Inside a conveyor rail the slack lower run of a roller chain travels back over the rail's floor. It must slide on something quiet that doesn't wear the chain.

- Rail: steel tube 40 mm wide, 80 mm high, wall 3 mm, 1,970 mm long, with inside corners of 3 mm radius.
- Chain: 10B, 17 mm wide over its plates, weighing about 1 kg per metre, at 0.36 m/s. The plates' lower edges run 8.4 mm above the tube's inner floor.
- The tube is closed above, so the piece goes in from an end and can be fixed only from below.
- Hall temperature up to 40 °C; fitted at about 20 °C. Sawdust.
- 24 a year.

The chain brings only about 20 N, so a plain HDPE strip is enough: cheap, slippery and dry running. It is sawn to 25 × 8 mm and the tube's full length. The 8 mm leaves 0.4 mm under a level chain, and the least sag rests on it. The 25 mm gives 4 mm beside the chain on each side and lies flat between the tube's rounded corners.

With no access from above, the threads are in the strip: nine M4 holes, 240 mm apart, for screws through the tube's floor. The spacing comes from the heat. Warming by 20 K stretches HDPE by about 0.3 %. Held at both ends, 8 mm strip buckles at π² × 8² / (3 × 240²) = 0.37 %, so it stays flat.

CAD program (OpenSCAD, mm):

```openscad
// Rail return strip.

$fn = 96;

chain_10b_pitch = 15.875;
rail_short = 55;
out_span = 131 * chain_10b_pitch;
rail_l = out_span - 2 * rail_short;
return_strip = [25, 8];
eps = 0.01;

function row(count, pitch, middle = 0) =
    [for (k = [0 : count - 1]) middle + (k - (count - 1) / 2) * pitch];

rail_strip_screws = row(9, 240);

module tapped(size, at, depth) {
    for (p = at)
        translate([p[0], p[1], -eps])
            cylinder(d = size, h = depth + 2 * eps);
}

// the slack run slides on it inside the tube
module rail_return_strip() {
    difference() {
        translate([-return_strip[0] / 2, -rail_l / 2, 0])
            cube([return_strip[0], rail_l, return_strip[1]]);
        tapped(4, [for (y = rail_strip_screws) [0, y]], return_strip[1]);
    }
}

rail_return_strip();
```
